Outer panel of a cooking machine: the apron over the doors, and the front and top of the console at the right. Coordinates: x from the left side, y back from the front, z from the floor.

- Apron: x 1.5 to 898.5, z 650 to 765. Door pins with 6 mm tails stand in its underside at x 14 and 886, y 17.
- Console: x 641.5 to 898.5. Upright to z 875, sloping to y 165, z 1,385, then level to y 880.
- Up the slope, centred: stop button, 22 mm thread, at 73; screen body 149 × 227 at 260.
- On top: a lever rises within x 685 to 780, y 531 to 556, out of a recess that is closed toward the console's inside. M3 screws 20 mm square about x 880, y 480 and 585. ST4.2 screws at x 678, y 200, 455, 635, 845, and x 654, y 515. M12 sensor at 850, 480. Motor shaft 8 mm at 832, 535, its 13 mm bush in a 3 mm doubler under the top; M4 at x 817 and 847, y 522 and 570.
- Splashes, steam. 200 yearly.

Splashes run down over this panel, so apron, slope and top are one sheet with no seam across the flow. It is 1.5 mm 304 stainless, laser-cut flat as an L, with all openings, and then bent three times: under the apron, at the foot of the slope and at its crown. Inside radii are 1.5 mm. The apron's lower flange runs back 32 mm and takes the door pins in 6.2 mm holes.

Openings follow the neighbours with little play, because each gap has to be sealed. The screen's is 150 × 228 mm, the stop button's 22.3 mm and the sensor's 13 mm. The motor's is 14 mm, as in the doubler, where its bush has to be sealed; here the shaft has 3 mm all round. Screws get clearance holes of 3.4 and 4.5 mm.

The lever needs more room as it swings. Its slot runs from x 682 to 794 and y 529 to 563, which leaves at least 2 mm all round. It can't be sealed, so the recess below keeps what falls in away from the console's inside.

The part in build123d (millimetres):

```python
"""Front. Apron, sloping panel and top of the console, in one."""

import math
from build123d import *

X, Y, Z = Vector(1, 0, 0), Vector(0, 1, 0), Vector(0, 0, 1)


def about(centre, size):
    return centre - size / 2, centre + size / 2


def grid(us, vs):
    return [(u, v) for u in us for v in vs]


WIDTH, DEPTH = 900, 880
T = 1.5
Z_APRON = 650
PIVOT_X, PIVOT_Y = 14, 17
Z_RIM = 765
X_CONSOLE, Z_KNEE, Y_CROWN, Z_CONSOLE = 640, 875, 165, 1385
SLOPE = Plane(origin=((X_CONSOLE + WIDTH) / 2, 0, Z_KNEE), x_dir=X, z_dir=(0, Z_KNEE - Z_CONSOLE, Y_CROWN))
SCREEN_AT = 260
SCREEN_CUT = (150, 228)
STOP_AT = 73
WOK = Vector(376, 545, 1128)
LEVER_SLOT_X, LEVER_SLOT_Y = (688, 794), (-16, 18)
RACK_PINION = (832, 535)
X_RACK_RAIL = 880
RACK_CARRIAGE_Y = (480, 585)
RACK_SENSOR = (850, 480)
PADS, STOP_PAD = grid((678,), (200, 455, 635, 845)), (654, 515)  # places of the ST4.2 screws
SMALL_MOTOR = dict(screw=4, holes=grid((-35, 13), (-15, 15)))


def side(x):
    return Plane(origin=(x, 0, 0), x_dir=Y, z_dir=X)


def plan(z):
    return Plane.XY.offset(z)


def at(point, z_dir=Z, x_dir=None):
    """The place of a copy: its origin, and where its own z and x point."""
    z_dir = Vector(z_dir)
    return Plane(origin=Vector(point), x_dir=x_dir if x_dir is not None else (Y if abs(z_dir.X) > 0.9 else X), z_dir=z_dir).location


def facing(plane, edges):
    face = Face(Wire(edges))
    return plane * (face if face.normal_at().Z > 0 else -face)


def outline(plane, points):
    """A sketch through corners (u, v), or (u, v, radius)."""
    corners, spans, edges = [Vector(*p[:2]) for p in points], [], []
    for k, (p, c) in enumerate(zip(points, corners)):
        if len(p) < 3 or not p[2]:
            spans.append((c, None, c))
            continue
        a, b = (corners[k - 1] - c).normalized(), (corners[(k + 1) % len(points)] - c).normalized()
        half = math.acos(a.dot(b)) / 2
        spans.append((c + a * (p[2] / math.tan(half)), c + (a + b).normalized() * (p[2] / math.sin(half) - p[2]), c + b * (p[2] / math.tan(half))))
    for (start, middle, end), following in zip(spans, spans[1:] + spans[:1]):
        if middle is not None:
            edges.append(Edge.make_three_point_arc(start, middle, end))
        if (following[0] - end).length > 1e-6:
            edges.append(Edge.make_line(end, following[0]))
    return facing(plane, edges)


def rect(us, vs, r=0):
    return [(us[0], vs[0], r), (us[1], vs[0], r), (us[1], vs[1], r), (us[0], vs[1], r)]


def circles(plane, points, d):
    return [plane * Face(Wire([Edge.make_circle(d / 2, Plane(origin=(*p, 0)))])) for p in points]


def fold(points, t):
    """The section of a bent sheet that lies to the left of these points. Inside radii are one thickness, or a point's third number."""
    corners = [Vector(*p[:2]) for p in points]
    ways = [(b - a).normalized() for a, b in zip(corners, corners[1:])]
    near, far = [], []
    for p, c, a, b in zip(points, corners, ways[:1] + ways, ways + ways[-1:]):
        turn, r = a.cross(b).Z, p[2] if len(p) > 2 else t
        inner = c + Z.cross(a + b) * (t / (1 + a.dot(b)))
        near.append((c.X, c.Y, (r + t * (turn > 0)) * (abs(turn) > 1e-9)))
        far.append((inner.X, inner.Y, (r + t * (turn < 0)) * (abs(turn) > 1e-9)))
    return near + far[::-1]


def cut(sketch, reach):
    """Cuts a sketch so far to both sides of its plane."""
    extrude(sketch, amount=reach, both=True, mode=Mode.SUBTRACT)


def motor_holes(plane, place, motor, shaft_hole):
    """Screw and shaft holes for a worm gear motor at that place."""
    local = lambda u, v: tuple(plane.to_local_coords((place * Pos(u, v)).position))[:2]
    cut(circles(plane, [local(*p) for p in motor["holes"]], CLEAR[motor["screw"]]) + circles(plane, [local(0, 0)], shaft_hole), 9)


CLEAR = {3: 3.4, 4: 4.5, 5: 5.5, 6: 6.6, 8: 9}
RACK_MOTOR_AT = at((*RACK_PINION, Z_CONSOLE - T - 3), Z, -Y)
RACK_CARRIAGE_SCREWS = [(X_RACK_RAIL + u, y + v) for y in RACK_CARRIAGE_Y for u, v in grid((-10, 10), (-10, 10))]

top = plan(Z_CONSOLE)
with BuildPart() as p:
    extrude(outline(side(T), fold([(0, Z_RIM), (0, Z_APRON), (32, Z_APRON)], T)), amount=WIDTH - 2 * T)
    extrude(outline(side(X_CONSOLE + T), fold([(DEPTH, Z_CONSOLE), (Y_CROWN, Z_CONSOLE), (0, Z_KNEE), (0, Z_RIM)], T)), amount=WIDTH - X_CONSOLE - 2 * T)
    cut([outline(SLOPE, rect(about(0, SCREEN_CUT[0]), about(SCREEN_AT, SCREEN_CUT[1]), 1)), *circles(SLOPE, [(0, STOP_AT)], 22.3)], 2)
    cut(circles(plan(Z_APRON), grid((PIVOT_X, WIDTH - PIVOT_X), (PIVOT_Y,)), 6.2), 2)
    cut(outline(top, rect((LEVER_SLOT_X[0] - 6, LEVER_SLOT_X[1]), [WOK.Y + v for v in LEVER_SLOT_Y], 3)), 2)
    cut(circles(top, [*PADS, STOP_PAD], CLEAR[4]) + circles(top, RACK_CARRIAGE_SCREWS, CLEAR[3]) + circles(top, [RACK_SENSOR], 13), 2)
    motor_holes(top, RACK_MOTOR_AT, SMALL_MOTOR, 14)

result = p.part
```
